Two of these side members push the front idler of a rubber track forward to tension it. Each bears on the idler's standing axle, 20 mm in diameter, and joins a cross plate 12 mm thick and 40 mm high, whose rear face lies 156 mm behind the axle's centre and on the same height. Beside the idler's hub there is 8 mm of room to the frame's side plate, and the member must slide there through 45 mm. The idler with its axle has to come out forwards while the cross plate stays in. In hard reverse the axle pushes back with 5 kN, shared by two members. Mud and water reach everything; 1200 are made a year.

The load is plain compression, 2.5 kN a member, so a flat laser-cut plate in S235 is enough. In the 8 mm gap I use 6 mm, which leaves 2 mm of play in total.

The plate is 40 mm high to match the cross plate, and runs back to its rear face for welding. The body carries 2500 / (40 × 6) = 10 MPa. The seat on the axle carries 2500 / (20 × 6) = 21 MPa.

The front end is an open mouth, 20.3 mm wide, with a round seat. The axle pushes only against the seat, so the mouth needs no closing strap and the idler can leave forwards. The two prongs, nearly 10 mm high, reach 12 mm past the axle's centre and keep it at its height. Zinc plating follows welding.

CAD program (CadQuery, mm):

```python
"""Yoke arm."""

import cadquery as cq

BEARING_D = 20
YOKE_T = 6
YOKE_HALF = 20
YOKE_BACK = 156

mouth = BEARING_D / 2 + 0.15

slot = (
    cq.Workplane("XY")
    .center((-30 - 0.15) / 2, 0)
    .slot2D(30 - 0.15 + 2 * mouth, 2 * mouth)
    .extrude(YOKE_T)
)

arm = (
    cq.Workplane("XY")
    .center((YOKE_BACK - 12) / 2, 0)
    .rect(YOKE_BACK + 12, 2 * YOKE_HALF)
    .extrude(YOKE_T)
    .edges("|Z and <X")
    .fillet(4)
    .cut(slot)
)

result = arm
```
